Design the arm that carries a tumbler on a slow turner. Distances are from the floor of the drive socket.

- Socket: tapers from 19.8 mm at the floor to 20.4 mm at its mouth, 17 mm out. A screw head on a 9 mm washer stands 3.9 mm high in the middle.
- Support: the motor's bearing at -26.5 and a 22 mm hole in a wooden board, from 105.5 to 117.5. The arm turns in the hole at 3 rpm and pulls out through it.
- Far end: a 90 mm sponge ball grips the last 60 mm and reaches 22 mm past the end. Its centre lies 23 mm back from the end.
- Tumblers are up to 220 mm long and may touch the ball's front. Leave 30 mm for fingers between tumbler and board.
- Loads: 5 N at the ball's centre for 24 hours, with a slope under 3 degrees; 100 N pushed along the arm; 0.5 N m.
- 20,000 a year.

Stock 20 mm PVC pipe suits the socket and the hole as it comes, so the only work is two square saw cuts.

- **Length 350 mm:** the far end must lie at least 117.5 + 30 + 220 - 22 = 345.5 mm out. The pipe wedges about 3.4 mm off the socket's floor, so it ends at 353 mm and leaves 38 mm for fingers.
- **Wall 2 mm:** the 16 mm bore passes over the washer and screw head. I is 4,637 mm⁴. With 138 mm between motor bearing and board and 219 mm of overhang, the slope at the ball is 5 x 219 x (2 x 138 + 3 x 219)/(6 x 3,000 x 4,637) = 0.012 rad, or 0.7 degrees. PVC creeps, so the slope after 24 hours is to be tested.
- **Push:** 100 N on 113 mm² is 0.9 MPa.
- **Surface:** plain all along, so the arm slides out through the board and the ball can be changed.

The model, in CadQuery:

```python
"""Tube. z = 0 is its end in the socket, about 3.4 mm out from the socket's floor; z points to the ball."""

import cadquery as cq

tube_d = 20  # 20 mm metric pipe
tube_wall, tube_l = 2, 350

tube = (
    cq.Workplane("XY")
    .circle(tube_d / 2)
    .circle(tube_d / 2 - tube_wall)
    .extrude(tube_l)
)

result = tube
```
